A rear cover on a robot's base needs a support near its left end. The support is bonded to the cover on the bench and then ties it to two steel plates. Measure from the robot's centre and the floor. The lower plate's top is at 76 mm and the upper plate's underside at 306 mm. Each has a 6.6 mm hole at 275 mm to the left and 405 mm back, reached from outside the pair.

The cover's inside face, at 275 mm left, lies about 420 mm back at the lower plate, 433 mm at 113 mm height and 474 mm near the upper plate, and it curves away to the side. The plates are welded, so their spacing varies by some tenths. A 2.5 mm rubber washer goes on top. Somebody may push the cover with 250 N. Some damp, -10 to 50 °C. 100 a year.

The back of this piece must follow a surface that curves in two directions, and a close fit makes the bond. Printing in PA12 gives that without a tool, and the load is small: 250 N shared by two feet.

It is a web 20 mm thick with a foot at each plate and an open bay between them. Each foot has a 6 mm hole, 14 mm deep, for a melted-in M5 brass insert, since threads in the nylon would wear when the cover is taken off. The plates' 6.6 mm holes let the M5 screws find their place.

The upper foot ends at 304 mm. The 2.5 mm rubber washer fills the 2 mm gap with 0.5 mm of squeeze, which takes up the weldment's scatter. Behind the foot the top drops to 302 mm. The back stands 0.2 mm off the cover for the adhesive.

The model, in CadQuery:

```python
"""Left tail rib."""

import math
import cadquery as cq

WALL = 4            # formed ABS covers
BOND = 0.2          # glue line
BASE = (
    (40, 0, 356, -440, 436, 0, 3, 5.3, 3.5, 9),
    (110, 0, 370, -471, 459, 0, 3, 5.3, 3.5, 9),
    (200, 0.01, 385, -489, 483, 0, 3, 5.3, 3.5, 9.3),
    (300, 0.04, 399, -498, 495, 0, 3, 5.3, 3.5, 10.7),
    (358, 0.075, 403, -504, 501, 0, 3, 5.3, 3.5, 11.2),
    (392, 0.076, 394, -494, 497, 0, 3, 5.3, 3.5, 11.2),
    (408, 0.08, 364, -460, 474, 0, 3, 5, 3.4, 9),
    (462, 0.105, 298, -374, 392, -15, 2.8, 3.8, 2.9, 4),
    (526, 0.135, 247, -294, 290, -35, 2.4, 2.6, 2.3, 2.4),
    (555, 0.15, 232, -268, 252, -45, 2.2, 2.2, 2.1, 2.1),
    (555, 0.15, 212, -246, 228, -45, 2.2, 2.2, 2.1, 2.1),
    (555, 0.15, 190, -222, 204, -45, 2.2, 2.2, 2.1, 2.1),
    (555, 0.15, 160, -190, 174, -45, 2.2, 2.2, 2.1, 2.1),
    (555, 0.15, 120, -150, 134, -45, 2.2, 2.2, 2.1, 2.1),
)
SCOOP_X, SCOOP_LEAN = 292, 0.29             # the hollow in each flank: its floor at the sill, and how it leans out
SCOOP_FRONT, SCOOP_RAKE, SCOOP_REAR, SCOOP_REAR_RAKE, SCOOP_BLEND = -78, 0.45, 244, 0.08, 105
SILL = 77                                   # lower edge of the base covers
BELLY_Z = 68
BELLY_T = 8
PLATE_Z = 306
FLOOR = BELLY_Z + BELLY_T
INSERT_HOLE = (6, 14)
RIB_T = 20
RIB_TOP = PLATE_Z - 2
TAIL_RIB = (275, 405)


def blend(rows, level):
    """The row at a fractional level, on the cubic B-spline that the rows control."""
    k = max(0, min(int(level), len(rows) - 2))
    t = level - k
    b, c = rows[k], rows[k + 1]
    a = rows[k - 1] if k else [2 * p - q for p, q in zip(b, c)]
    d = rows[k + 2] if k + 2 < len(rows) else [2 * q - p for p, q in zip(b, c)]
    weights = (1 - t) ** 3, 3 * t ** 3 - 6 * t * t + 4, -3 * t ** 3 + 3 * t * t + 3 * t + 1, t ** 3
    return [sum(w * v for w, v in zip(weights, column)) / 6 for column in zip(a, b, c, d)]


def ease(t):
    t = max(0.0, min(1.0, t))
    return t ** 3 * (10 - 15 * t + 6 * t * t)


def on_skin(rows, turn, level):
    """A point of a body; turn runs from 0 at the front over 90 at the left flank to 180 at the rear."""
    z, rise, half, front, rear, mid, *powers = blend(rows, level)
    s, c = math.sin(math.radians(turn)), math.cos(math.radians(turn)) * (rear - front) / 2
    p, q, reach = (*powers[:2], mid - front) if c > 0 else (*powers[2:], rear - mid)
    u, v = abs(s), abs(c) / reach
    r = 1 / max(u, v)
    for _ in range(7):
        r -= r * ((r * u) ** p + (r * v) ** q - 1) / (p * (r * u) ** p + q * (r * v) ** q)
    x, y = half * r * u, mid - r * c
    z += rise * y
    up = z - SILL
    deep = 8 * math.log1p(math.exp((x - SCOOP_X - SCOOP_LEAN * up) / 8))
    x -= deep * ease((y - SCOOP_FRONT + SCOOP_RAKE * up) / SCOOP_BLEND) * ease((SCOOP_REAR - SCOOP_REAR_RAKE * up - y) / SCOOP_BLEND)
    return cq.Vector(math.copysign(x, s), y, z)


def under_skin(rows, turn, level, depth):
    """The point that lies depth under the skin."""
    point = on_skin(rows, turn, level)
    across = on_skin(rows, turn + 0.01, level) - on_skin(rows, turn - 0.01, level)
    upward = on_skin(rows, turn, level + 0.001) - on_skin(rows, turn, level - 0.001)
    return point - across.cross(upward).normalized() * depth


def steps(start, end, pitch):
    count = max(4, round(abs(end - start) / pitch))
    return [start + (end - start) * k / count for k in range(count + 1)]


def net(rows, turns, levels, depth):
    """Points of the surface at a depth, a row for each level."""
    way = steps(*turns, 1.25)
    return [[under_skin(rows, turn, level, depth) for turn in way] for level in steps(*levels, 0.2)]


def core(rows, turns, levels, depth):
    """The solid under a part of a body's skin, closed by a chord and two flat ends."""
    grid_points = net(rows, turns, levels, depth)
    for k in (0, -1):
        rise = blend(rows, levels[k])[1]
        mean = sum(p.z - rise * p.y for p in grid_points[k]) / len(grid_points[k])
        grid_points[k] = [cq.Vector(p.x, p.y, mean + rise * p.y) for p in grid_points[k]]
    return cq.Solid.makeLoft([
        cq.Wire.assembleEdges([
            cq.Edge.makeSpline(row, parameters=list(range(len(row)))),
            cq.Edge.makeLine(row[-1], row[0]),
        ])
        for row in grid_points
    ])


def insert_hole(spot, z, turn):
    d, depth = INSERT_HOLE
    return (
        cq.Workplane("XZ")
        .polyline([(0, -1), (d / 2, -1), (d / 2, depth), (0, depth + 0.3 * d)])
        .close()
        .revolve(360, (0, 0, 0), (0, 1, 0))
        .rotate((0, 0, 0), (1, 0, 0), turn)
        .translate((*spot, z))
    )


def rib_web(x, inner, outer, way):
    """A rib's side view from its screws' edge out to the cover, with a bay between its two feet."""
    step = inner + 22
    low, high = (inner + way[0], FLOOR + 34), (inner + way[1], PLATE_Z - 34)
    bay = cq.selectors.BoxSelector((x - RIB_T, low[0] - 1, low[1] - 1), (x + RIB_T, high[0] + 1, high[1] + 1))
    return (
        cq.Workplane("YZ", origin=(x - RIB_T / 2, 0, 0))
        .polyline([(inner, FLOOR), (outer, FLOOR), (outer, PLATE_Z - 4), (step, PLATE_Z - 4), (step, RIB_TOP),
                   (inner, RIB_TOP), (inner, PLATE_Z - 22), high, low, (inner, FLOOR + 22)])
        .close()
        .extrude(RIB_T)
        .edges("|X")
        .edges(bay)
        .fillet(12)
    )


def make_left_tail_rib():
    """A rib that is bonded into a base cover and screwed to both chassis plates."""
    x, y = TAIL_RIB
    return (
        rib_web(x, y - 8, 530, (14, 70))
        .intersect(cq.Workplane(obj=core(BASE, (100, 190), (0, 4), WALL + BOND)))
        .cut(insert_hole(TAIL_RIB, FLOOR, 0))
        .cut(insert_hole(TAIL_RIB, RIB_TOP, 180))
    )


result = make_left_tail_rib()
```
